This shell closes the back of a prosthetic hand against rain and knocks, and comes off for service. With heights from the wrist's end, and from its axis x toward the little finger and y toward the palm, it surrounds a 40.4 mm wrist neck at 25 mm, a base plate from there to 32.5 mm that reaches back to y = -17, a circuit board whose parts reach back to y = -12.9, and a chassis plate up to 79 mm, whose pads, up to 13 mm wide, rise to as much as 83.5 mm under the finger housings; M2 threads wait at x = -16.8 and 18.2, y = -10.5, height 30, and a 2.2 mm tapping screw comes through the palm shell at x = 10.4, height 81.5. The palm shell meets it at y = 2, or y = 13 beyond x = 31; four finger roots of 9.3 to 10.4 mm radius swing about knuckles 93 to 97.5 mm high, on 9.6 mm wide housings, each wrapped in 2 mm foam that it must squeeze; 150 a year.

A hand-shaped shell with pockets, bosses and a stepped seam would need a mould with slides, so at this number I sinter it in PA12 and dye it black. The wall is 2 mm.

Two bosses reach in to the M2 threads. The screw heads sink to y = -15, with 4.5 mm of nylon under them. Above 79.3 mm the shell is solid between the finger housings, which gives the tapping screw a 1.6 mm pilot hole and stiffens the edge that gets knocked. On the ring finger's side of the little finger's housing, though, it is cut away from y = 10 to the seam, up to a height of 81.3 mm. It would run out there in a fin 2 mm high that thins from 0.9 to 0.2 mm, and under about 0.7 mm it won't sinter soundly; the edge that stays is 1 mm thick. The cut ends level with the roof over the chassis pad, so the foam above keeps its whole seat.

The openings stand 0.7 mm off the swinging finger roots. Round each housing's foot the gap is 1.4 mm, so the 2 mm foam is squeezed by 30%. Along the seam, from about 45 to 72 mm high, the inner part of the wall is cut back to take a lip of the palm shell. The lip has 0.5 mm of play, so it stops this shell's edge from sinking further than that below the palm shell's, but doesn't stop it from standing proud. The upper rim is rounded by 0.8 mm.

The model, in CadQuery:

```python
"""Back shell."""

import math
from functools import cache

import cadquery as cq

M2_CLEAR = 2.4
M2_HEAD = 4.4
FINGERS = {  # root: the middle and the width, in x, of the finger's root
    "Index": dict(at=(-23, -3.5, 93), fan=0, size="wide", root=(-1.2, 21.6)),
    "Middle": dict(at=(-0.7, -6.5, 97.5), fan=0, size="wide", root=(-1.2, 21.6)),
    "Ring": dict(at=(21.6, -6.5, 95.5), fan=0, size="wide", root=(-1.2, 21.6)),
    "Little": dict(at=(40.5, 5, 94), fan=7, size="narrow", root=(-0.5, 17.4)),
}
SIZES = {"wide": dict(r=10.4), "narrow": dict(r=9.3)}
WORM_Y = 9.2
HOUSING_W = 9.6
FOOT_Z = -14
HEEL_Y = -3.2
GASKET_W = 2
GASKET_SQUEEZE = 0.6
PLATE_Z = (25, 32.5)
PLATE_Y = (-10.5, 13)
BRIDGE_Z = (73, 79)
PAD_R = {"Index": 6, "Middle": 6.5, "Ring": 6.5, "Little": 6.5}
NECK_D = 40.4
SHELL_ROWS = {
    22: [(-18.9, -14.8), (-10.5, -19.9), (-3, -21.7), (7, -21), (15.5, -17), (22, -10.5), (23.5, 0), (23, 9), (19, 16), (13, 21), (4, 25), (-8, 29), (-17, 24), (-21.5, 13), (-23.5, 3), (-23, -8)],
    25: [(-19.7, -16.4), (-11.5, -20.8), (-3, -22.6), (7.5, -22), (17, -18), (24.3, -11), (27, 0), (27, 10), (23, 18), (15, 22.5), (4, 26.5), (-8, 30.2), (-18, 25), (-22.7, 13), (-25.7, 3), (-25.1, -8)],
    31: [(-21, -16.8), (-13, -20.5), (-3.5, -22.4), (8, -22), (18.5, -18), (26.3, -11), (31.5, 0), (34, 11), (30, 20), (19, 22.5), (6, 25), (-8, 29), (-18, 24), (-24, 13), (-27.7, 3), (-26.8, -8)],
    40: [(-22.9, -16.8), (-14.5, -20), (-4.5, -22), (8, -21.8), (20.5, -18.2), (29.8, -11.3), (36.5, 0), (41.8, 12), (36.5, 22), (24, 20.5), (9, 18), (-7, 19), (-19, 17), (-27.5, 12), (-31.7, 3), (-30.4, -8)],
    52: [(-25.7, -16.5), (-16.5, -19.2), (-5.5, -21.3), (8.5, -21.3), (22.5, -18.4), (33.5, -11.5), (40.3, 0.5), (44.2, 12.5), (38, 22.5), (26, 20.5), (11, 14.5), (-6, 13.5), (-20.5, 14.6), (-29.5, 12), (-33.3, 3), (-33.2, -8)],
    66: [(-28.2, -15.7), (-18.5, -18.3), (-7, -20.4), (9.5, -20.7), (25, -18.6), (37, -11.6), (43.8, 1), (46.8, 13), (40, 23.2), (28, 21.3), (13, 14.2), (-6, 13), (-21, 14.7), (-29.5, 12), (-33.3, 3), (-34.1, -8)],
    80: [(-29.5, -15.2), (-20, -17.5), (-8, -19.7), (10, -20.2), (27, -19), (39.3, -11.8), (46, 1), (48.5, 13), (41, 23.4), (29, 21.8), (14, 14.5), (-6, 13), (-21, 14.7), (-29.5, 12), (-33.3, 3), (-34.4, -8)],
    95: [(-30.3, -14.7), (-20.5, -17.1), (-8.5, -19.2), (10.5, -19.8), (28.5, -19.3), (41, -11.8), (47.5, 1), (49, 13), (41.5, 23), (29, 21.8), (14, 14.5), (-6, 13), (-21, 14.7), (-29.5, 12), (-33.3, 3), (-34.5, -8)],
}
CREASE, CREASE_FADE, RIM_EDGE = 18, 12, 0.8  # the crease's angle, and the height over which it fades toward the wrist; the round of the upper edge
SHELL_TOP = [(-36, 86.3), (5, 92.8), (50, 88.8)]  # x, z: the arch of the back shell's upper edge
SHELL_HEM = [(-19, 22.5), (-13, 24.8), (15, 24.8), (20, 21.5)]  # x, z: its lower edge over the wrist
SHELL_SCREW_X, SHELL_SCREW_Z, SHELL_SCREW_SEAT = (-16.8, 18.2), 30, -15
WALL, LIP, LIP_Z, SHELL_GAP, BOSS_D, FINGER_GAP = 2, 1.4, (45, 72), 0.3, 6.8, 0.7
SEAM = [(-50, 2), (28.6, 2), (31.4, 13), (60, 13)]  # in plan
SEAM_RELIEF = [(30, 10), (32.5, 10), (32.5, 14), (30, 14)]  # in plan: between seam and little finger's pad, where only a fin too thin to sinter would be left
TOP_SCREW = (10.4, 81.5)
TOP_PILOT = (1.6, 7)


def between(keys, rows, s):
    """The row at s, on smooth curves that pass through the given rows and never overshoot them."""
    rates = [[(v - u) / (t - r) for u, v in zip(a, b)] for a, b, r, t in zip(rows, rows[1:], keys, keys[1:])]
    slopes = [rates[0], *([2 * p * q / (p + q) if p * q > 0 else 0 for p, q in zip(a, b)] for a, b in zip(rates, rates[1:])), rates[-1]]
    k = max(0, min(sum(key <= s for key in keys), len(keys) - 1) - 1)
    h = keys[k + 1] - keys[k]
    t = (s - keys[k]) / h
    return [(1 + 2 * t) * (1 - t) ** 2 * a + t * (1 - t) ** 2 * h * p + t * t * (3 - 2 * t) * b + t * t * (t - 1) * h * q for a, b, p, q in zip(rows[k], rows[k + 1], slopes[k], slopes[k + 1])]


def creased_ring(points, angle):
    """A closed plan outline that is smooth but for a kink at its first point."""
    ahead, behind = points[1] - points[0], points[0] - points[-1]
    along = ahead.normalized() + behind.normalized()
    heading, half = math.atan2(along.y, along.x), math.radians(angle / 2)
    ends = [
        cq.Vector(math.cos(heading + half), math.sin(heading + half), 0) * ahead.Length,
        cq.Vector(math.cos(heading - half), math.sin(heading - half), 0) * behind.Length,
    ]
    spline = cq.Edge.makeSpline([*points, points[0]], tangents=ends, parameters=list(range(len(points) + 1)), scale=False)
    return cq.Wire.assembleEdges([spline])


@cache
def palm(wall=0.0):
    """The body of both shells, or what lies a wall's thickness inside it."""
    keys = list(SHELL_ROWS)
    rows = [[v for point in row for v in point] for row in SHELL_ROWS.values()]
    low, high = keys[0], keys[-1]
    wires = []
    for k in range(17):
        z = low + (high - low) * (k / 16) ** 1.5
        here, above = ([cq.Vector(row[i], row[i + 1], h) for i in range(0, len(row), 2)] for h in (z, z + 0.5) for row in [between(keys, rows, h)])
        points = []
        for i, p in enumerate(here):
            along = (here[(i + 1) % len(here)] - p).normalized() + (p - here[i - 1]).normalized()
            inward = cq.Vector(-along.y, along.x, 0).normalized()
            points.append(p + inward * (wall * math.hypot(1, 2 * (above[i] - p).dot(inward))))
        wires.append(creased_ring(points, CREASE * min(1, (z - low) / CREASE_FADE)))
    return cq.Workplane(obj=cq.Solid.makeLoft(wires))


def knuckle(name):
    """Where a digit's drive stands in the hand."""
    return cq.Location(FINGERS[name]["at"], (0, 1, 0), FINGERS[name]["fan"])


def upright(points, start, end):
    """A polygon in plan, from one z to another."""
    return cq.Workplane("XY", origin=(0, 0, start)).polyline(points).close().extrude(end - start)


def above_pad(name):
    """All that lies over the roof of a pad's slot."""
    low = FOOT_Z + SHELL_GAP
    return cq.Workplane("XY", origin=(0, 0, low)).circle(30).extrude(30 - low).val().moved(knuckle(name))


def seam_side(shift, low=10, high=110):
    """All that lies on the palm's side of the seam."""
    return upright([*((x, y + shift) for x, y in SEAM), (60, 50), (-50, 50)], low, high)


def finger_swing(name):
    """The room in which a finger's root turns."""
    r = SIZES[FINGERS[name]["size"]]["r"] + FINGER_GAP
    x, width = FINGERS[name]["root"]
    left, right = x - width / 2 - (8 if name == "Index" else 0.5), x + width / 2 + (8 if name == "Little" else 0.5)
    swing = (
        cq.Workplane("YZ", origin=(left, 0, 0))
        .moveTo(-r, 0)
        .threePointArc((-r * math.sqrt(0.5), -r * math.sqrt(0.5)), (0, -r))
        .lineTo(40, -r)
        .lineTo(40, 20)
        .lineTo(-r, 20)
        .close()
        .extrude(right - left)
    )
    return swing.val().moved(knuckle(name))


def pad_slot(name):
    x, y, _ = (knuckle(name) * cq.Location((0, WORM_Y, FOOT_Z - 3))).toTuple()[0]
    wide, half, heel = PAD_R[name] + SHELL_GAP, HOUSING_W / 2 + SHELL_GAP, HEEL_Y - WORM_Y - 1
    low = BRIDGE_Z[0] - SHELL_GAP
    return (
        cq.Workplane("XY", origin=(x, y, low))
        .moveTo(wide, 0)
        .threePointArc((0, wide), (-wide, 0))
        .lineTo(-wide, -4)
        .lineTo(-half, -8)
        .lineTo(-half, heel)
        .lineTo(half, heel)
        .lineTo(half, -8)
        .lineTo(wide, -4)
        .close()
        .extrude(100 - low)
        .cut(above_pad(name))
    )


def foot_room(name):
    """Round a housing's foot."""
    half = HOUSING_W / 2
    foot = (
        cq.Workplane("XY", origin=(0, 0, FOOT_Z - SHELL_GAP))
        .moveTo(-half, HEEL_Y)
        .lineTo(half, HEEL_Y)
        .lineTo(half, WORM_Y)
        .threePointArc((0, WORM_Y + half), (-half, WORM_Y))
        .close()
        .offset2D(GASKET_W - GASKET_SQUEEZE)
        .extrude(SHELL_GAP - FOOT_Z)
    )
    return foot.val().moved(knuckle(name))


def shell_room():
    low = min(SHELL_ROWS) + WALL
    return palm(WALL).intersect(cq.Workplane("XY", origin=(0, 0, low)).circle(70).extrude(BRIDGE_Z[1] + SHELL_GAP - low))


def shell():
    """Both shells as one, with the openings for wrist and knuckles."""
    above = (
        cq.Workplane("XZ", origin=(0, 40, 0))
        .moveTo(*SHELL_TOP[0])
        .threePointArc(SHELL_TOP[1], SHELL_TOP[2])
        .lineTo(SHELL_TOP[2][0], 110)
        .lineTo(SHELL_TOP[0][0], 110)
        .close()
        .extrude(80)
    )
    whole = palm().cut(above)
    for name in FINGERS:
        whole = whole.cut(finger_swing(name)).cut(pad_slot(name)).cut(foot_room(name))
    neck = cq.Workplane("XY", origin=(0, 0, 10)).circle(NECK_D / 2 + 0.5).extrude(PLATE_Z[0] + SHELL_GAP - 10)
    return whole.cut(shell_room()).cut(neck)


back = shell().cut(seam_side(0))
back = back.cut(upright(SEAM_RELIEF, BRIDGE_Z[0], 100).cut(above_pad("Little")))  # level with the roof of the pad's slot
back = back.cut(palm(WALL / 2 - 0.1).intersect(seam_side(-LIP - 0.3, LIP_Z[0] - 0.3, LIP_Z[1] + 0.3)))

hem = (
    cq.Workplane("XZ", origin=(0, -5, 0))
    .polyline([*SHELL_HEM, (SHELL_HEM[-1][0], 10), (SHELL_HEM[0][0], 10)])
    .close()
    .extrude(35)
)
back = back.cut(hem)

screws = [(x, SHELL_SCREW_Z) for x in SHELL_SCREW_X]
for at in screws:
    boss = cq.Workplane("XZ", origin=(0, PLATE_Y[0], 0)).moveTo(*at).circle(BOSS_D / 2).extrude(30 + PLATE_Y[0])
    clear = cq.Workplane("XZ").moveTo(*at).circle(M2_CLEAR / 2).extrude(30)
    head = cq.Workplane("XZ", origin=(0, SHELL_SCREW_SEAT, 0)).moveTo(*at).circle(M2_HEAD / 2).extrude(30 + SHELL_SCREW_SEAT)
    back = back.union(boss.intersect(palm(WALL / 2 - 0.1))).cut(clear).cut(head)

pilot = cq.Workplane("XZ", origin=(0, 30, 0)).moveTo(*TOP_SCREW).circle(TOP_PILOT[0] / 2).extrude(30 - SEAM[0][1] + TOP_PILOT[1])
back = back.cut(pilot)

outside = max(palm().val().Faces(), key=lambda f: f.Area())


def on_rim(edge):
    middle = edge.positionAt(0.5)
    return middle.z > BRIDGE_Z[1] + 1 and outside.distance(cq.Vertex.makeVertex(*middle.toTuple())) < 0.02


back = back.edges().filter(on_rim).fillet(RIM_EDGE)

result = back
```
